- Top cover of a machine cabinet, behind a hood that hinges up.
- Datum: y = 0 at the roof's front edge, x = 0 in the middle, z = 0 at its top face.
- Side covers end at x = ±575, level with the top. The cabinet's back is at y = 1,038.
- Two steel tubes, 60 mm wide, lie across below it, centred at y = 34 and 1,006, with M5 threads at x = 0 and ±550.
- Two hinges stand on it, each with two M5 screws into the front tube at y = 38, x = ±449 and ±481.
- With the hood open, each hinge's heel presses down with about 850 N between y = 18 and 35.
- The moving heads pass 77 mm below the top face, and their cable chains 105 mm below it.
- Nobody stands on it. 200 a year.

The hinge load decides where the sheet must rest. The front tube spans y = 4 to 64, so the heels press on sheet with steel directly beneath, and the hinge screws go through into the tube. The roof itself can be 2 mm DC01.

It is 1,148 mm wide, 1 mm short of the covers on each side. One 22 mm flange folds down at the front, stiffens that edge and covers the upper half of the tube. Six 5.5 mm holes fix it to the tubes and four more take the hinges.

The weak spot is the free 912 mm between tubes. Under its own weight a 2 mm strip sags about 10 mm if its ends can turn and 2 mm if they are clamped. The heads and chains stay clear either way, but the roof carries no load there.

The part in OpenSCAD (millimetres):

```openscad
// Roof.

$fn = 96;

DEPTH = 1400;
OPENING = 575;
SHEET = 2;
SEAM = 1;
BACK = DEPTH - SHEET;
FRONT = 220;
LEG = 100;
POST = 60;
ROOF_Y = 362;
ROOF_RAIL_Y = [396, BACK - POST / 2];
ROOF_SCREW_X = [-550, 0, 550];
FLANGE = 22;
HINGE_Y = 380;
HINGE_X = 465;
HINGE_SCREW_Y = HINGE_Y + 20;
CLEARANCE = 5.5;  // M5, ISO 273, medium
eps = 0.1;

function arc(c, r, from, to, steps = 24) =
    [for (k = [0 : steps])
        let (a = from + (to - from) * k / steps)
        c + r * [cos(a), sin(a)]];

// The section of the folded sheet: y to the right, z up.
module folded(length, flange, t = SHEET) {
    radius = t;
    bend = [radius + t, -radius - t];
    polygon(concat(
        [[length, 0]],
        arc(bend, radius + t, 90, 180),
        [[0, -flange], [t, -flange]],
        arc(bend, radius, 180, 90),
        [[length, -t]]
    ));
}

// Clearance hole through the sheet.
module clear(x, y) {
    translate([x, y - ROOF_Y, -SHEET - eps])
        cylinder(d = CLEARANCE, h = SHEET + 2 * eps);
}

module roof() {
    difference() {
        rotate([90, 0, 90])
            linear_extrude(height = 2 * (OPENING - SEAM), center = true)
                folded(DEPTH - ROOF_Y, FLANGE);

        for (x = ROOF_SCREW_X, y = ROOF_RAIL_Y)
            clear(x, y);

        for (x = [-HINGE_X, HINGE_X], u = [-16, 16])
            clear(x + u, HINGE_SCREW_Y);
    }
}

roof();
```
